- Pins both wooden grips to a corkscrew's handle, and is the support on which a leaf spring rocks.
- Datum: middle of the handle's thickness, on the pin's axis.
- The spring, 3 mm thick, fills the slot between two steel liners. Each liner is 1.2 mm thick and may yield at 205 MPa.
- The wood follows on each side, out to about 8.5 mm from the datum.
- The spring's push is 240 N at 45.7 mm from this pin; its tail is held 17.3 mm away on the other side.
- All holes are drilled to suit the pin.
- Its ends show in the middle of a pattern of domed metal studs that stand 0.3 mm proud.
- Wet hands, daily rinsing. One per tool, 400 a year.

The spring works as a lever over this pin, so the load is far more than its push: 240 × (45.7 + 17.3)/17.3 = 870 N, or 435 N on each liner. To keep a 1.2 mm liner under 205 MPa the pin must be at least 1.8 mm thick. I use 2 mm rod, ground to 1.98 mm, which bears with 183 MPa and sees 870/6.16 = 141 MPa in double shear.

The pin is cold-drawn stainless 304: strong enough for that, safe in the wet, and ductile enough to peen. Each end spreads to 2.5 mm from 0.9 mm below the wood's surface outward, which holds the grip down should the glue let go.

The ends stand 0.3 mm proud and are rounded to match, so the pin reads as a larger stud at the centre of the pattern. Peening against wood is the weak point. It takes light blows, or the grip splits.

CAD program (FreeCAD, mm):

```python
"""Middle pin."""

from math import radians, tan
import FreeCAD as App
import Part
from FreeCAD import Vector

SLOT = 3
LINER_T = 1.2
CHEEK = SLOT / 2 + LINER_T  # outer face of a liner, where the wooden grip sits
CROWN_Z = 5.785  # height of the crown over the liner at the middle pin
PIN_D = 2
FLARE, FLARE_DEPTH, DRILL_POINT = 0.5, 0.9, 118  # peened ends
PIN_PLAY = 0.02
STUD_DOME = 0.3


def peened(d, crown_z, proud):
    """A pin through the whole handle, flared under the crown at both ends."""
    top = CHEEK + crown_z
    r, flare = d / 2, (d + FLARE) / 2
    neck = top - FLARE_DEPTH - FLARE / 2 / tan(radians(DRILL_POINT / 2))
    upper = [(r, neck), (flare, top - FLARE_DEPTH), (flare, top + proud), (0, top + proud)]
    lower = [(x, -z) for x, z in reversed(upper)]
    points = [Vector(x, 0, z) for x, z in lower + upper]
    profile = Part.Face(Part.makePolygon(points + points[:1]))
    return profile.revolve(Vector(0, 0, 0), Vector(0, 0, 1), 360)


blank = peened(PIN_D - PIN_PLAY, CROWN_Z, STUD_DOME)
ends = [f for f in blank.Faces if isinstance(f.Surface, Part.Plane)]
result = blank.makeFillet(STUD_DOME, [e for f in ends for e in f.Edges])
Part.show(result)
```
